One small drawer in our chest needs its front. The opening is 207 mm wide and 165 mm high, and the front closes inside it, flush with the case, with a fine even gap. Measure from the opening's centre line and from the shelf below.

The drawer's sides are 12 mm plywood, centred 84.5 mm to left and right. They butt against the front's rear face from height 10 to 145, and will be drilled to suit you. The drawer's bottom is nominally 6 mm plywood, up to 6.4 mm in practice. Its underside is at height 20, and it should be held along the front.

A bought knob sits in the middle. It has an M4 thread 8 mm deep, and its screw is 25 mm long with a 1 mm washer. A child may hang on the open drawer with 270 N. The air swings from dry winters to damp summers, and the front mustn't stick. 2,000 a year.

Humidity decides most of this. I want solid oak, because all four edges show when the drawer is open, and oak swells across its grain. So the grain runs along the width, and the 161 mm height takes the movement. For 4% more moisture that is about 161 × 0.35% × 4 = 2.3 mm, or 1.1 mm at each edge, inside a 2 mm gap. The front is therefore 203 × 161 mm.

Two 6 mm dowels join each side, 64 mm apart about mid-height, so little of the movement is held. The child's 270 N on four dowels is 270 / (4 × 28 mm²) = 2.4 MPa in shear.

At 18 mm thick, the 25 mm screw and its washer leave 6 mm of thread in the knob. The groove for the bottom is 6.6 mm wide and 6 mm deep, and it ends behind the drawer's sides. The front is routed from both faces, with a 1.5 mm radius round the show face.

CAD program (CadQuery, mm):

```python
"""Small front."""

import cadquery as cq

WIDTH = 900
HEIGHT = 820
RISE = 70  # floor to case
BOARD = 18  # case and doors are oak-veneered plywood, the drawers' fronts solid oak
SPAN_X, SPAN_Z = WIDTH - BOARD, HEIGHT - RISE - BOARD
COLUMN, ROW = WIDTH / 4, SPAN_Z / 4
GRID_X = [0, COLUMN, 2 * COLUMN, SPAN_X - COLUMN, SPAN_X]  # a medium opening is twice as wide as a small one
ACROSS = [SPAN_X - x for x in reversed(GRID_X)]  # the span of a panel or drawer of so many columns
OPEN_H = ROW - BOARD
EASE = 1.5  # edge radius of lippings, bands and fronts; other edges are broken by sanding and drawn square
GAP = 2  # round each front
SPARE = 1
SHEET_FIT = 0.6  # grooves and housings take the thickest plywood that EN 315 allows
THIN, GROOVE = 6, 6  # drawer bottoms and the back's tongue, and the depth of their grooves
GROOVE_W = THIN + SHEET_FIT
PITCH = 32  # System 32 boring
DOWEL_IN = 12
FRONT_H = OPEN_H - 2 * GAP
WALL = 12
BOX_Z = 10  # the box hangs so far over the panel below
SHOULDER = 10  # wood behind a groove or housing
FLOOR_Z = BOX_Z + SHOULDER
PEG_D = 6
PEG_Z = (OPEN_H / 2 - PITCH, OPEN_H / 2 + PITCH)  # close enough for the solid front to swell and shrink
SIDE_ROOM = 13  # a standard 1/2 inch slide takes 12.7 to 13.5
M4_CLEAR = 4.5


def opening(columns):
    return ACROSS[columns] - BOARD


def side_x(columns):
    return opening(columns) / 2 - SIDE_ROOM - WALL / 2


columns = 1
screws = [(0, OPEN_H / 2)]

front = (
    cq.Workplane("XZ")
    .center(0, OPEN_H / 2)
    .rect(opening(columns) - 2 * GAP, FRONT_H)
    .extrude(-BOARD)
    .faces("<Y")
    .edges()
    .fillet(EASE)
)

inside = cq.Workplane("XZ", origin=(0, BOARD, 0))
pegs = (
    inside.pushPoints([(hand * side_x(columns), z) for hand in (-1, 1) for z in PEG_Z])
    .circle(PEG_D / 2)
    .extrude(DOWEL_IN + SPARE)
)
groove = (  # groove for the bottom
    cq.Workplane("XZ", origin=(0, BOARD, FLOOR_Z + GROOVE_W / 2))
    .slot2D(2 * side_x(columns) + GROOVE_W, GROOVE_W)
    .extrude(GROOVE)
)
screw_holes = cq.Workplane("XZ").pushPoints(screws).circle(M4_CLEAR / 2).extrude(-BOARD)

result = front.cut(pegs).cut(groove).cut(screw_holes)
```
